- Handle of a transformer's tap switch. Fingers lift it 7 mm, turn it and let it drop into one of five positions, 45° apart. It must not rest unnoticed between them.
- Heights are from the tank cover's top, on the shaft's axis.
- Shaft: 12 mm across, up to 44 mm. A cross pin at 38 mm, 4 mm thick and 24 mm long, takes the turning moment of 1 N m.
- A spring round the shaft, 17 mm outside, presses the handle down with 4 to 9 N. It works between 19 mm and a shim, 18 mm across, at 35 mm.
- Index ring: 34.6 mm inside, top at 24 mm, with five ramped notches 5.4 mm wide and 6 mm deep. Screw heads inside it reach 14.1 mm.
- A screw cap passes over the handle. Its thread leaves 39.8 mm. A collar in it, 20.6 to 23 mm across, comes down to 48.8 mm and must strike a handle that is not down.
- Outdoors under that cap. 1,000 a year.

Lifting, locking and turning are combined in one polyamide moulding. The mould parts along the plane of the wings, so its halves also form the pin's slots, and a slide from above forms the spring's well.

- **Tooth under one wing.** It is 4 mm thick and reaches 19.2 mm from the axis, 1.9 mm into the index ring's wall. Its rounded foot slides down the ramps as the fingers turn it. The spring alone can't do that: 9 N on their 39° slope, 18 mm from the axis, make at most 0.13 N m, and the shaft takes 1 N m. A handle let go on a ramp stays there, where the cap's collar strikes it. Lifted by 7 mm, it clears the ring by 1 mm.
- **Wings 38.6 mm over their corners.** The cap's thread passes with 0.6 mm to spare on each side. Lips 1.2 mm proud let the fingers lift against the spring.
- **Hub 24 mm across, top at 48 mm.** Down in a notch, it stays 0.8 mm under the cap's collar. With the tooth on top of the ring it stands 6 mm higher, and the cap cannot close.
- **Two upright slots, 4.25 mm wide.** They allow the 7 mm of lift and pass the moment to the pin: 1,000 / 21 = 48 N on each side.
- **Foot at 16.4 mm.** It clears the screw heads.

The part in FreeCAD (millimetres):

```python
"""Tap handle. Lifted by the lips of its wings against its spring, it frees its tooth and turns the shaft by the pin in its slots."""

import math
import FreeCAD as App
import Part
from FreeCAD import Vector

DRAFT = 1  # mouldings, degrees
ROOT_R = 1  # and their usual inside radius
SHAFT_D = 12
CROSS_PIN_D = 4
HANDLE_HUB_D = 24
INDEX_TOP = 24
INDEX_NOTCH = 6
HANDLE_Z = 16
HANDLE_PIN = 38
HANDLE_TOP = 48
HANDLE_REACH = 19.2  # the crests of the cap's thread pass its wings and tooth with 0.6 to spare
HANDLE_LIFT = 7
HANDLE_SPRING_Z = 19
SHIM_D = 18
TOOTH_W, TOOTH_Z = 4, INDEX_TOP - INDEX_NOTCH

X, Y, Z = Vector(1, 0, 0), Vector(0, 1, 0), Vector(0, 0, 1)


def outline(points, across):
    """An upright face through the points, the first of them sharp; a third number rounds that corner."""
    corners = [across * point[0] + Z * point[1] for point in points]
    edges, last = [], corners[0]
    for i in range(1, len(points)):
        corner, radius = corners[i], points[i][2:]
        if radius:
            r = radius[0]
            back = (corners[i - 1] - corner).normalize()
            ahead = (corners[(i + 1) % len(corners)] - corner).normalize()
            half = back.getAngle(ahead) / 2
            start = corner + back * (r / math.tan(half))
            end = corner + ahead * (r / math.tan(half))
            middle = corner + (back + ahead).normalize() * (r / math.sin(half) - r)
            edges.append(Part.LineSegment(last, start).toShape())
            edges.append(Part.Arc(start, middle, end).toShape())
            last = end
        else:
            edges.append(Part.LineSegment(last, corner).toShape())
            last = corner
    edges.append(Part.LineSegment(last, corners[0]).toShape())
    return Part.Face(Part.Wire(edges))


def extrude_both(face, amount):
    """The face on the YZ plane, extruded by the amount to each side."""
    return face.translated(X * -amount).extrude(X * (2 * amount))


def slot(a, b, radius):
    """A round-ended face on the YZ plane, between the centres of its ends."""
    along = (b - a).normalize() * radius
    side = X.cross(along)
    return Part.Face(Part.Wire([
        Part.LineSegment(a + side, b + side).toShape(),
        Part.Arc(b + side, b + along, b - side).toShape(),
        Part.LineSegment(b - side, a - side).toShape(),
        Part.Arc(a - side, a - along, a + side).toShape(),
    ]))


def lean(height):
    """What the draft takes off a moulded wall of that height."""
    return height * math.tan(math.radians(DRAFT))


def handle_socket(top):
    """The spring's well, and the shaft's hole in its floor."""
    shaft, well = (SHAFT_D + 0.1) / 2, SHIM_D / 2 + 0.25
    profile = [(0, HANDLE_Z), (shaft, HANDLE_Z), (shaft, HANDLE_SPRING_Z), (well, HANDLE_SPRING_Z, ROOT_R), (well + lean(top - HANDLE_SPRING_Z) / 2, top), (0, top)]
    return outline(profile, X).revolve(Vector(), Z, 360)


hub, reach, wing_z, lip, lip_h = HANDLE_HUB_D / 2, HANDLE_REACH, INDEX_TOP + 3, 1.2, 2
profile = [(-reach, TOOTH_Z), (0, TOOTH_Z), (0, wing_z), (reach, wing_z), (reach, HANDLE_TOP, 2), (-reach, HANDLE_TOP, 2)]
wings = extrude_both(outline(profile, Y), TOOTH_W / 2)
wings = wings.makeFillet(1.5, [e for e in wings.Edges if e.BoundBox.YLength > reach / 2 and e.CenterOfMass.z < wing_z + 1e-3])

piece = outline([(0, HANDLE_Z), (hub, HANDLE_Z + 0.8, 1), (hub, HANDLE_TOP), (0, HANDLE_TOP)], X).revolve(Vector(), Z, 360)
piece = piece.fuse(wings).removeSplitter()
roots = [
    e for e in piece.Edges
    if isinstance(e.Curve, Part.Line) and e.BoundBox.ZLength > 1
    and abs(abs(e.CenterOfMass.x) - TOOTH_W / 2) < 1e-3 and abs(e.CenterOfMass.y) < hub
]
piece = piece.makeFillet(1, roots)

lip_y, lip_z = reach - 1 - lip_h / 2, HANDLE_TOP - lip_h
lips = extrude_both(slot(Vector(0, -lip_y, lip_z), Vector(0, lip_y, lip_z), lip_h / 2), TOOTH_W / 2 + lip)
piece = piece.fuse(lips).removeSplitter()
piece = piece.cut(handle_socket(HANDLE_TOP))

pin_slot = slot(Vector(0, 0, HANDLE_PIN - HANDLE_LIFT), Vector(0, 0, HANDLE_PIN), (CROSS_PIN_D + 0.25) / 2)
piece = piece.cut(extrude_both(pin_slot, HANDLE_HUB_D))

result = piece.removeSplitter()
Part.show(result)
```
